- Spreads the pull of a tool chest's carrying handle from the middle of a thin sheet lid to the lid's two ends.
- Datum: centre of the lid, z = 0 at the underside of its 0.7 mm skin.
- Lid ends: inner faces at x = ±258.6.
- Two handle brackets sit on top of the skin. Their 4 mm rivets come through at x = ±53, y = ±13.
- Load: 330 N upward in all, half at each bracket, with jerks to about twice that.
- Lid stays pass 30 mm below the skin near both ends; tools lie further down.
- It stays in the lid through a 180 °C paint oven.
- 50,000 a year.

This is a beam 517 mm long with two loads near its middle. Each 165 N acts 206 mm from the support, which gives 34 N m.

A channel with its legs down suits this. The 42 mm web lies flat under the skin and takes the rivets; the legs give depth. In 1 mm DC01 with 28 mm legs, the edges see about 84 MPa, or 168 MPa in a jerk, against roughly 200. Legs of 20 mm would reach about 318 MPa in the same jerk. The stays allow no more than 30 mm.

At each end the web turns down into a 28 mm tab, which is spot welded to the lid's end. The corners are notched between tabs and legs.

Four 4.2 mm holes match the rivets. The progressive die pierces it and forms the legs, and the tabs follow on the brake. It is powder coated with the lid.

CAD program (CadQuery, mm):

```python
"""Backing."""

import cadquery as cq

X = 260
T = 0.7                                           # panel sheet, and the inside radius of its bends
RELIEF = 1
BACKING_T, BACKING_Y, BACKING_H = 1, 21, 28
RIVET_HOLE = 4.2
BRACKET_X = 59.5
EAR = 6.5
EAR_Y = 13


def channel(length, width):
    """Bent sheet channel along x, open below, from -length to length and -width to width."""
    outside = (
        cq.Workplane("XY", origin=(0, 0, -BACKING_H))
        .box(2 * length, 2 * width, BACKING_H, centered=(True, True, False))
        .edges("|X and >Z").fillet(2 * BACKING_T)
    )
    inside = (
        cq.Workplane("XY", origin=(0, 0, -BACKING_H))
        .box(2 * length, 2 * (width - BACKING_T), BACKING_H - BACKING_T, centered=(True, True, False))
        .edges("|X and >Z").fillet(BACKING_T)
    )
    return outside.cut(inside)


def bracket_holes():
    return [(side * (BRACKET_X - EAR), y) for side in (-1, 1) for y in (-EAR_Y, EAR_Y)]


# Channel that takes the handle's load to the lid's ends
end, corner = X - 2 * T, 2 * BACKING_T + RELIEF
sides = channel(end - corner, BACKING_Y)
ends = channel(BACKING_Y - corner, end).rotate((0, 0, 0), (0, 0, 1), 90)

result = (
    sides.union(ends)
    .faces(">Z").workplane(origin=(0, 0, 0))
    .pushPoints(bracket_holes())
    .hole(RIVET_HOLE)
)
```
